Between the two stages of a small gearhead runs an idler, and this is its shaft. Heights are from the motor's front face.

Below, it runs in a flanged sintered bush of 3 mm bore, from 2.3 mm up to its thrust face at 6.3 mm. Above, it runs in a sintered bush of 4.03 mm bore from 19.5 to 23.5 mm, in a blind seat that ends there. It needs 0.2 mm of end float at each end.

It carries a wheel of 5 mm bore and 4.5 mm width at 6.8 to 11.3 mm, which brings in up to 0.88 N·m. It drives a 35-tooth gear, module 0.5 and 20°, shifted inward by 0.4 module. That gear lies 12.25 mm away, at 12.0 to 18.5 mm, for a ratio of 2.5:1.

The load reverses often, at up to 150 rpm. Grease is for life. We build 20,000 gearheads a year.

The ratio gives a 14-tooth pinion, whose root is 6.15 mm across. That is too small to bore for a strong shaft, so the teeth are cut on the shaft itself. They carry 0.88 / 0.0035 = 251 N, hence 16MnCr5, turned, hobbed and case-hardened. A shift of 0.4 module outward avoids undercut and keeps the centres at 12.25 mm.

The teeth run from 11.3 to 19.0 mm and cover the gear wherever the two float. Their lower end is the stop for the wheel, which is pressed on from below. Its seat has a ground land 0.02 mm over the bore to centre it, then 2.5 mm of knurl to drive it. At 5 mm the shaft sees 16 × 880 / (π × 5³) = 36 MPa in torsion.

A plain 6 mm collar ends at 19.3 mm, so a smooth face and not the teeth meets the upper bush. The journals are 2.97 and 4 mm, each with 0.03 mm of play. The tip at 23.2 mm stays clear of the blind end.

CAD program (build123d, mm):

```python
"""Idler shaft. The second pinion is cut on this shaft and ends short of the thrust face; the idler wheel is pressed on behind it."""

from math import acos, cos, degrees, pi, radians, sin, tan
from build123d import *

LEAD_IN = 0.3
RUNNING_PLAY = 0.03
PRESS_GRIP = 0.02
KNURL_RISE = 0.08
KNURL_L = 2.5
CASE_L = 25
BOSS_H = 3
MODULE, PRESSURE_ANGLE, SHIFT, BACKLASH = 0.5, 20, 0.4, 0.02
PINION_TEETH = 14
IDLER_W = 4.5
IDLER_BORE = 5
PLATE_H = 5.3
JOURNAL_D = 3
BUSH_L = 3
COLLAR_T = 1
IDLER_JOURNAL_D = 4
IDLER_BUSH_L = 4
IDLER_THRUST_D = 6
MAIN_BUSH_L = 8
BOSS_LIP = 1
BUSH_PROUD = 0.5
END_FLOAT = 0.2
SHOULDER_Z = PLATE_H + COLLAR_T + END_FLOAT
FRONT_BUSH_Z = CASE_L + BOSS_H - BOSS_LIP - MAIN_BUSH_L
CASE_BOSS_Z = FRONT_BUSH_Z + BUSH_PROUD
IDLER_WHEEL_Z = SHOULDER_Z + LEAD_IN
JOURNAL_L = BUSH_L + COLLAR_T - END_FLOAT
IDLER_JOURNAL_L = IDLER_BUSH_L - END_FLOAT / 2


def polar(radius, angle):
    return radius * cos(radians(angle)), radius * sin(radians(angle))


def half_section(points):
    """A face of (radius, z) points, to be revolved about z."""
    with BuildSketch(Plane.XZ) as section:
        Polygon(*points, align=None)
    return section.sketch


def tip_diameter(teeth, shift):
    return MODULE * (teeth + 2 + 2 * shift)


def gear_outline(teeth, shift):
    """Involute teeth, the first on +x."""
    alpha, pitch = radians(PRESSURE_ANGLE), MODULE * teeth / 2
    base, tip = pitch * cos(alpha), tip_diameter(teeth, shift) / 2
    root = tip - 2.25 * MODULE
    thickness = MODULE * (pi / 2 + 2 * shift * tan(alpha)) - BACKLASH

    def half_angle(r):
        a = acos(min(base / r, 1))
        return degrees(thickness / (2 * pitch) + tan(alpha) - alpha - tan(a) + a)

    radii = [base + (tip - base) * (k / 4) ** 1.5 for k in range(5)]
    foot = half_angle(base) + degrees(0.15 * MODULE / root)
    with BuildSketch() as outline:
        with BuildLine():
            for k in range(teeth):
                at = k * 360 / teeth
                for side in (-1, 1):
                    Line(polar(root, at + side * foot), polar(base, at + side * half_angle(base)))
                    Spline(*[polar(r, at + side * half_angle(r)) for r in radii])
                RadiusArc(polar(tip, at - half_angle(tip)), polar(tip, at + half_angle(tip)), -tip)
                RadiusArc(polar(root, at + foot), polar(root, at + 360 / teeth - foot), -root)
        make_face()
    return outline.sketch


def knurled_seat(bore, entry, shoulder):
    """A hardened seat, from where its softer mate comes on: a ground land centres the mate, and the knurl at the shoulder then cuts into it."""
    land, crest, step = (bore + PRESS_GRIP) / 2, (bore + KNURL_RISE) / 2, shoulder + (KNURL_L if entry > shoulder else -KNURL_L)
    return [(land, entry), (land, step), (crest, step), (crest, shoulder)]


def rear_journal():
    """The lower end of the shaft, which runs in the flanged bush."""
    r, end = (JOURNAL_D - RUNNING_PLAY) / 2, SHOULDER_Z - JOURNAL_L
    return [(0, end), (r - LEAD_IN, end), (r, end + LEAD_IN), (r, SHOULDER_Z)]


journal, thrust = IDLER_JOURNAL_D / 2, IDLER_THRUST_D / 2
start, end = IDLER_WHEEL_Z + IDLER_W, CASE_BOSS_Z - END_FLOAT
tip = end + IDLER_JOURNAL_L
with BuildPart() as shaft:
    revolve(half_section([*rear_journal(), (IDLER_BORE / 2 - LEAD_IN, SHOULDER_Z), *knurled_seat(IDLER_BORE, IDLER_WHEEL_Z, start), (thrust, start), (thrust, end),
                          (journal, end), (journal, tip - LEAD_IN), (journal - LEAD_IN, tip), (0, tip)]), Axis.Z)
    extrude(Plane.XY.offset(start) * gear_outline(PINION_TEETH, SHIFT), amount=end - start - LEAD_IN)

result = shaft.part
```
